Three planetary stages in a corkscrew's gearbox need a fixed internal gear that is also their housing, running in grease, 300,000 a year. Each stage has three 20-tooth planets (module 0.5, 20° pressure angle, profile shift −0.2, teeth 0.06 mm thinner than nominal for backlash) on a 7.5 mm orbit, meshing with a 10-tooth sun; from the housing's lower end they occupy 4.15 to 8.85 mm (steel, output), 11.15 to 15.85 mm and 18.15 to 22.85 mm (both nylon). End pieces enter each end by 2 mm, their shoulders 25 mm apart, and must be centred and pass on the reaction to at most 2.2 N m at the output, while the whole has to fit a 29.8 mm bore.

A 10-tooth sun and 20-tooth planets call for 10 + 2 × 20 = 50 teeth. At stall the output stage loads each mesh here with 2.2 N m × 5/6 / 12.5 mm / 3 = 49 N, which acetal teeth 4.7 mm wide can carry; acetal also runs well against both nylon and steel.

One moulding, 25 mm long, serves all three stages, so they share one axis. The teeth cannot be parallel, because the cores must draw. Two toothed cores meet at a waist 11 mm from the lower end, and the teeth open about 0.55° both ways from it. The two slow, loaded stages lie on either side of the waist, where the mesh is closest; the fast one gets the most backlash.

The teeth run out to both ends, so toothed plugs on the end pieces can press in and take the torque. The outside tapers from 29.6 to 29.0 mm and leaves 1.4 mm or more behind the roots.

The model, in FreeCAD:

```python
"""Ring gear. One housing for all three stages. Its teeth have draft both ways from a waist between the two slow ones, which adds to the backlash that the planets' thinner teeth give."""

import math
import FreeCAD as App
import Part
from FreeCAD import Vector

DRAFT = 0.5
SLOPE = math.tan(math.radians(DRAFT))
MODULE = 0.5
RING = 50
SHIFT = 0.2
STAGES = 3
STAGE_H = 7
CASE_R = 14.8
PLUG_H = 2
RING_TIP = MODULE * (RING / 2 - 0.7 - SHIFT)
RING_ROOT = MODULE * (RING / 2 + 1.2 - SHIFT)
RING_L = STAGES * STAGE_H + 2 * PLUG_H
RING_WAIST = 11


def toothed(z, count, root, tip, shift, thinner):
    """A spur gear's outline with 20 degree involute flanks; one tooth lies on +x."""
    pressure, pitch = math.radians(20), MODULE * count / 2
    base, thickness = pitch * math.cos(pressure), MODULE * (math.pi / 2 + 2 * shift * math.tan(pressure)) - thinner

    def flank(r, middle, side):
        roll = math.acos(base / r)
        half = thickness / (2 * pitch) + math.tan(pressure) - pressure - math.tan(roll) + roll
        angle = middle + side * half
        return Vector(r * math.cos(angle), r * math.sin(angle), z)

    step = 2 * math.pi / count
    edges = []
    for i in range(count):
        middle = i * step
        gap = middle + step / 2
        bottom = Vector(root * math.cos(gap), root * math.sin(gap), z)
        edges += [
            Part.Arc(flank(root, middle, -1), flank(pitch, middle, -1), flank(tip, middle, -1)).toShape(),
            Part.LineSegment(flank(tip, middle, -1), flank(tip, middle, 1)).toShape(),
            Part.Arc(flank(tip, middle, 1), flank(pitch, middle, 1), flank(root, middle, 1)).toShape(),
            Part.Arc(flank(root, middle, 1), bottom, flank(root, middle + step, -1)).toShape(),
        ]
    return Part.Wire(edges)


def ring_bore(z, tight=0):
    """The room inside the ring gear's teeth at that height; a plug's section is tighter on their tips."""
    wider = 1.1 * SLOPE * abs(z - RING_WAIST)
    return toothed(z, RING, RING_TIP + wider + tight, RING_ROOT + wider - 2 * tight, -SHIFT, 2 * (tight - wider))


bore = Part.makeLoft([ring_bore(z) for z in (0, RING_WAIST, RING_L)], True, True)

result = Part.makeCone(CASE_R - 0.3, CASE_R, RING_L).cut(bore)
Part.show(result)
```
